- Distributes air to seven muscles of a robot leg. Each muscle can be filled from a common supply, vented to a common exhaust, and has its pressure read.
- Datum: centre of the back face, on a 3 mm panel with two 4.5 mm holes 126 mm apart for M4 x 12 screws.
- Per muscle: two cartridge valves, M8 thread 6 mm long, body 15 mm across and 30 mm tall, with a 5 mm nose that seals 16 mm below the face; one M5 pressure sensor, 14 mm across corners; one M5 hose fitting, up to 12 mm wide.
- Supply fitting, plug and two silencers: M10 x 1, 8 mm long.
- A second unit sits beside it, 190 mm centre to centre, with 15 mm of fittings on each facing end. Height up to 60 mm.
- Clean dry air, 3.5 bar.
- 4 a year.

Seven valves 15 mm wide need a pitch of about 18 mm, so the block is 150 mm long and the valves stand 3 mm apart. I mill it from 6061 bar, since every passage can be a straight drilling.

Two 9 mm galleries run the full length, supply above and exhaust below, with M10 x 1 ports at both ends. The valves screw in from the front, in two rows 22 mm apart. Each cavity is 16 mm deep, and a 3 mm hole in its floor leads to the gallery, so the valve's nose closes that hole. The gallery's roof is 3.5 mm below the floor.

One 4.2 mm cross-drilling per station, 20 mm from the back, cuts both cavities. Its upper end takes the sensor and its lower end the hose, so it needs no blanking plug. The M4 mounting threads sit between the galleries, beyond the last stations, 11 mm deep for the 9 mm of screw that arrives.

The model, in build123d:

```python
"""Manifold. Each station's passage joins the outlet below, the vent and fill valves, and the pressure sensor above."""

from build123d import *

X, Y, Z = Vector(1, 0, 0), Vector(0, 1, 0), Vector(0, 0, 1)
NEAR, FAR = -1, 1
SIDES = (NEAR, FAR)
UP, DOWN = (Align.CENTER, Align.CENTER, Align.MIN), (Align.CENTER, Align.CENTER, Align.MAX)
PITCH = {3: 0.5, 4: 0.7, 5: 0.8, 6: 1, 8: 1.25, 10: 1}  # M10 is the fine thread of the air ports
MANIFOLD, STATIONS, STATION_PITCH, MANIFOLD_BOLTS = (150, 44, 32), 7, 18, 126
GALLERY_Y, GALLERY_Z, PASSAGE_Z, VALVE_SEAT = 11, 8, 20, 16


def at(point, normal, x=None):
    """A place whose z is `normal`."""
    return Location(Plane(origin=point, z_dir=normal, x_dir=x))


def drill(places, d, depth, mouth=0):
    """Holes down from the places; `mouth` is the diameter of a 90 degree countersink."""
    with Locations(*places):
        Cylinder(d / 2, depth, align=DOWN, mode=Mode.SUBTRACT)
        if mouth:
            Cone(d / 2, mouth / 2, (mouth - d) / 2, align=DOWN, mode=Mode.SUBTRACT)


def tap(places, size, depth):
    """Blind threads; the core hole goes two pitches deeper."""
    drill(places, size, depth)
    drill(places, round(size - PITCH[size] + 0.01, 1), depth + 2 * PITCH[size])


STATION_X = [STATION_PITCH * (k - (STATIONS - 1) / 2) for k in range(STATIONS)]

length, height, thick = MANIFOLD
valves = [Pos(x, s * GALLERY_Y, thick) for x in STATION_X for s in SIDES]
with BuildPart() as part:
    Box(length, height, thick, align=UP)
    for s in SIDES:  # supply gallery above, exhaust gallery below
        drill([at((-length / 2, s * GALLERY_Y, GALLERY_Z), -X)], 9, length)
        drill([at((k * length / 2, s * GALLERY_Y, GALLERY_Z), k * X) for k in SIDES], 10, 10)
    drill(valves, 8, 8)
    drill(valves, 6.8, VALVE_SEAT)
    drill(valves, 3, thick - GALLERY_Z)
    drill([at((x, height / 2, PASSAGE_Z), Y) for x in STATION_X], 4.2, height)
    drill([at((x, s * height / 2, PASSAGE_Z), s * Y) for x in STATION_X for s in SIDES], 5, 6)
    tap([at((s * MANIFOLD_BOLTS / 2, 0, 0), -Z) for s in SIDES], 4, 11)

result = part.part
```
